A lamp of about 1 kg hangs under the front of an underwater robot's top plate and is tilted by hand. Design the piece between plate and lamp, 40 a year.

Take the tilt axis as the datum; it is level and runs across the robot. The plate's underside is 52.8 mm above it. The plate is 20 mm thick, with two countersunk M6 holes 28 mm apart, in line with travel and centred over the axis. The lamp's clamp swings beside this piece on an M6 pivot screw, against an 18 mm friction washer that needs a flat face. A wing nut on the far side sets the friction, and mustn't turn the screw. The lamp's weight acts about 100 mm from the axis. It all lives in seawater.

The load is only about 1 N m, so stiffness and corrosion decide. Acetal doesn't rust, takes threads well and gives the friction washer a clean flat face, so the hanger is milled from 20 mm sheet.

Seen from the side it tapers. The top is 52 mm wide, which leaves 9 mm of material beyond each of the two M6 threads in its edge. These are 17 mm deep, and a 35 mm screw through the plate engages 15 mm of them. At the bottom a 14 mm radius round the pivot backs the whole 18 mm washer.

The pivot hole is threaded M6 through all 20 mm. The screw is driven home against the hanger, so it stands still while the wing nut is turned on the lamp's side.

The outline is one cut straight through the sheet, so the same piece serves left and right. Only the two edge holes need a second set-up, in a jig.

CAD program (CadQuery, mm):

```python
"""Lamp hanger, drawn lying flat: the tilt axis is Z, the top plate is toward +Y, and the lamp is on the face at z = 20. TOP_Z and LAMP_PIVOT are places on the robot, where Z is up."""

import math
import cadquery as cq

X = cq.Vector(1, 0, 0)
LEAD = 0.5                      # how far a hole's cutter runs past the face
PITCH = {3: 0.5, 4: 0.7, 5: 0.8, 6: 1, 8: 1.25}
PLATE = 20
TOP_Z = 383
LAMP_AT, LAMP_TILT = (280, -520, 189), 37
LAMP_CLAMP = {"pivot": 48, "seat": 171}     # pivot: from the tube's axis; seat: along the tube
HANGER_W, HANGER_R, HANGER_SCREW = 52, 14, 14


def pivot(at, tilt, clamp, up):
    """The pivot of a lamp, above (up = 1) or below its tube."""
    along = cq.Vector(0, math.cos(math.radians(tilt)), math.sin(math.radians(tilt)))
    return cq.Vector(at) + along * clamp["seat"] + X.cross(along) * (up * clamp["pivot"])


LAMP_PIVOT = pivot(LAMP_AT, LAMP_TILT, LAMP_CLAMP, 1)


def tangents(circles):
    """For circles (x, y, r) taken anticlockwise, the outward normal of the line from each to the next."""
    return [math.atan2(b[1] - a[1], b[0] - a[0]) - math.acos((a[2] - b[2]) / math.dist(a[:2], b[:2])) for a, b in zip(circles, circles[1:] + circles[:1])]


def band(circles):
    """The outline that a band round these circles makes."""
    normals = tangents(circles)
    on = lambda c, a: (c[0] + c[2] * math.cos(a), c[1] + c[2] * math.sin(a))
    outline = cq.Workplane("XY").moveTo(*on(circles[0], normals[-1]))
    for k, c in enumerate(circles):
        turn = (normals[k] - normals[k - 1]) % math.tau
        outline = outline.threePointArc(on(c, normals[k - 1] + turn / 2), on(c, normals[k]))
        outline = outline.lineTo(*on(circles[(k + 1) % len(circles)], normals[k]))
    return outline.close()


def point_of(d):
    """The height of a 118 degree drill point."""
    return d / 2 / math.tan(math.radians(59))


def tapped(at, m, length):
    """The cutter for a blind thread of that length, going along -Y."""
    pitch = PITCH[m]
    d = round((m - pitch) * 20) / 20
    depth = length + 2.5 * pitch
    return (
        cq.Workplane("XY", origin=at)
        .polyline([(0, LEAD), (m / 2, LEAD), (m / 2, -length), (d / 2, -length), (d / 2, -depth), (0, -depth - point_of(d))])
        .close()
        .revolve(360, (0, 0, 0), (0, 1, 0))
    )


HANGER_H = TOP_Z - LAMP_PIVOT.z

w, r = HANGER_W / 2, 3
piece = (
    band([(0, 0, HANGER_R), (w - 10, HANGER_H - 22, 10), (w - r, HANGER_H - r, r), (r - w, HANGER_H - r, r), (10 - w, HANGER_H - 22, 10)])
    .extrude(PLATE)
    .faces(">Z")
    .workplane(origin=(0, 0, PLATE))
    .hole(6)
)
for s in (1, -1):
    piece = piece.cut(tapped((s * HANGER_SCREW, HANGER_H, PLATE / 2), 6, 17))

result = piece
```
